Behind the winding we need a barrier that parts live wires (310 V) from the housing, the rear cover and a 5 V sensor circuit, and that holds three phase terminals and the star splice. Depths run rearward from the core's rear face.

- End insulator: plate 1.8 thick, 94 across; cheeks 9.5 high, radius 29.8 to 31.4; rim 11.5 high, radius 44.5 to 46.1, with notches 4.3 wide at radius 44.8, at 15° and every 30° from there.
- Coils reach 12.1; sleeved links, 1.5 thick, lie at 13.7.
- Housing bore 98. The cover's spigot, radius 46 inside, begins at 15.5.
- A 50 mm magnet turns in the middle.
- Terminals: bodies 2.4 × 5 × 5, radii 30.5, 35.5 and 40.5 on the 15° line, from depth 16.5 to 21.5, pressed over 0.93 wire. Their plug's face is at 23.
- Splice: 4.2 × 12.

10,000 a year.

A closed trough over the coil ends does the parting, and moulding it in PA6-GF30 V0 brings the pockets along at no extra step. Walls are 1.5 mm.

It is 95.4 across, clear of the housing. Its rear corner is cut off at 45° over 3.8 mm, because the cover's spigot reaches in there. The bore is 54, round the magnet, and its collar runs 9 mm forward, past the tops of the insulator's cheeks. Four keys in the rim's notches clock the ring, and eight short ribs stand on the cheeks. The keys go in at every 30°, so the splice must also meet its well; epoxy round the rim then holds the ring.

The terminals press into a block 6 mm high on the rear face. Each sits 1 mm below its rim, so creepage between phases is 2.6 + 2 × 1 = 4.6 mm. A wire comes through a 2 × 4 window and lies in a slit, 1.05 wide, through both the near and the far wall of its pocket, and the terminal is pressed over it. With no slit in the far wall, the wire's end would hang 2.3 mm above the pocket's floor and give way under the terminal. The wire is trimmed 0.5 mm short of the far wall's outside, which leaves 3.95 + 2 × 0.5 = 4.95 mm of creepage between the bare ends.

The splice lies in a shallow well sunk 1.8 mm into the trough's floor, with its wall kept at 1.5. The splice's top comes to 16.8 − 4.2 = 12.6, which leaves 0.5 mm for a coil wound high. In a well sunk only 1.3 mm it would come to 12.1, just where the coils end.

The model, in CadQuery:

```python
"""Terminal ring.

z = 0 is the trough's rear face, 16.5 behind the core's rear face, and z runs forward. The x axis runs through the terminals, on the 15° line.
"""

import math
import cadquery as cq

SIDE_DRAFT = 1
LEAD_IN = 0.5
Z_STACK = 40.5
INSULATOR_T = 1.8
CHEEK_H = 9.5
WIRE_D = 0.93
WIRE_PITCH = 1.05               # width of the wires' slits
Z_TROUGH, TERMINAL_ANGLE = 24, 15
TROUGH_BORE, TROUGH_D, TROUGH_WALL = 54, 95.4, 1.5
TROUGH_SLOPE, TROUGH_COLLAR = 3.8, 9                # it clears the cover's spigot, and laps the insulator's cheeks
TROUGH_KEY_R, TROUGH_KEY_W = 44.8, 4.3              # keys that stand in the notches of the insulator's rim
PROP_R, PROP_T, PROP_PITCH = 31.2, 1.2, 6.4         # ribs that stand on the insulator's cheeks
TERMINAL_R, TERMINAL_PITCH = 35.5, 5                # U outside, W inside
TERMINAL_T, TERMINAL_W, TERMINAL_H, TERMINAL_SUNK = 2.4, 5, 5, 1        # 4.6 mm of creepage from phase to phase
WINDOW_W, WINDOW_L, WINDOW_Y, WIRE_DEPTH = 2, 4, -8, 2.8        # the wire's way to its pocket
STAR_R, STAR_ANGLE, STAR_SUNK = 40.1, 34, 1.8       # well for the star point, which lies 0.5 clear of the coils
SLEEVE_D = 4.2
SLEEVE_L = 12


def lean(height, angle):
    """How far a face with that draft leans over that height."""
    return height * math.tan(math.radians(angle))


def section(*corners):
    """Half the section of a round piece: corners are (radius, z), or (radius, z, rounding) where they are rounded."""
    sketch = cq.Sketch().polygon([corner[:2] for corner in (*corners, corners[0])])
    for corner in corners:
        if len(corner) > 2:
            r, z, rounding = corner
            sketch = sketch.reset().vertices(cq.selectors.NearestToPointSelector((r, z, 0))).fillet(rounding)
    return sketch.reset()


def terminal_places(y=0):
    """U, V and W."""
    return [(TERMINAL_R - k * TERMINAL_PITCH, y) for k in (-1, 0, 1)]


def trough_wall(depth):
    """(radius, z) from the collar's end to the outer wall's, so deep in the wall: 0 is its outside."""
    top, mitre = Z_STACK - INSULATOR_T - Z_TROUGH, lean(depth, 22.5)
    bore, outer = TROUGH_BORE / 2 + depth, TROUGH_D / 2
    return [(bore, TROUGH_COLLAR), (bore + lean(TROUGH_COLLAR - depth, SIDE_DRAFT), depth), (outer - TROUGH_SLOPE - mitre, depth),
            (outer - depth, TROUGH_SLOPE + mitre), (outer - depth + lean(top - TROUGH_SLOPE, SIDE_DRAFT), top)]


def star_well(wall):
    """The well for the star point, with so much wall round it."""
    width, length, floor = SLEEVE_D + 0.4 + 2 * wall, SLEEVE_L + 2 + 2 * wall, TROUGH_WALL - STAR_SUNK - wall
    return (
        cq.Workplane("XY", origin=(0, 0, floor))
        .placeSketch(cq.Sketch().rect(width, length).vertices().fillet(0.5 + wall).reset())
        .extrude(STAR_SUNK + 1, taper=-SIDE_DRAFT)
        .translate((STAR_R, 0, 0))
        .rotate((0, 0, 0), (0, 0, 1), STAR_ANGLE - TERMINAL_ANGLE)
    )


def make_terminal_ring():
    """It shuts the coil ends, their links and the star point off from housing, cover and sensors, and carries the three terminals."""
    top, pocket = Z_STACK - INSULATOR_T - Z_TROUGH, TERMINAL_H + TERMINAL_SUNK
    outside = [(*corner, TROUGH_WALL) if k in (2, 3) else corner for k, corner in enumerate(trough_wall(0))]
    inside = [(*corner, LEAD_IN) if 0 < k < 4 else corner for k, corner in enumerate(trough_wall(TROUGH_WALL))]
    ring = cq.Workplane("XZ").placeSketch(section(*outside, *inside[::-1])).revolve(360, (0, 0, 0), (0, 1, 0))

    # keys and props, which place it on the end insulator
    key_l = TROUGH_D / 2 - 0.9 - TROUGH_KEY_R
    keys = (
        cq.Workplane("XY", origin=(0, 0, TROUGH_SLOPE - 0.6))
        .polarArray(TROUGH_KEY_R + key_l / 2, 0, 360, 4)
        .rect(key_l, TROUGH_KEY_W)
        .extrude(top - TROUGH_SLOPE + 0.6, taper=SIDE_DRAFT)
    )
    prop_l = PROP_R - TROUGH_BORE / 2 - 0.8
    props = (
        cq.Workplane("XY", origin=(0, 0, TROUGH_WALL))
        .rarray(2 * PROP_R - prop_l, PROP_PITCH, 2, 2)
        .rect(prop_l, PROP_T)
        .rarray(PROP_PITCH, 2 * PROP_R - prop_l, 2, 2)
        .rect(PROP_T, prop_l)
        .extrude(Z_STACK - CHEEK_H - Z_TROUGH - TROUGH_WALL, taper=SIDE_DRAFT)
    )
    ring = ring.union(keys).union(props)
    ring = ring.union(star_well(TROUGH_WALL)).cut(star_well(0))

    # pockets for the terminals; each wire comes through a window and lies in a slit through both walls of its pocket
    block = (
        cq.Workplane("XY", origin=(TERMINAL_R, 0, 0))
        .placeSketch(
            cq.Sketch()
            .rect(2 * TERMINAL_PITCH + TERMINAL_T + 2 * TROUGH_WALL, TERMINAL_W + 2 * TROUGH_WALL)
            .vertices()
            .fillet(1)
            .reset()
        )
        .extrude(-pocket, taper=SIDE_DRAFT)
    )
    pockets = cq.Workplane("XY").pushPoints(terminal_places()).rect(TERMINAL_T, TERMINAL_W).extrude(-pocket)
    slits = (
        cq.Workplane("XY", origin=(0, 0, WIRE_D / 2 - WIRE_DEPTH))
        .pushPoints(terminal_places())
        .rect(WIRE_PITCH, 2 * TERMINAL_W)
        .extrude(-pocket)
    )
    windows = (
        cq.Workplane("XY")
        .pushPoints(terminal_places(WINDOW_Y - 0.5))
        .slot2D(WINDOW_L, WINDOW_W, 90)
        .extrude(TROUGH_WALL + LEAD_IN)
    )
    return ring.union(block).cut(pockets).cut(slits).cut(windows)


result = make_terminal_ring()
```
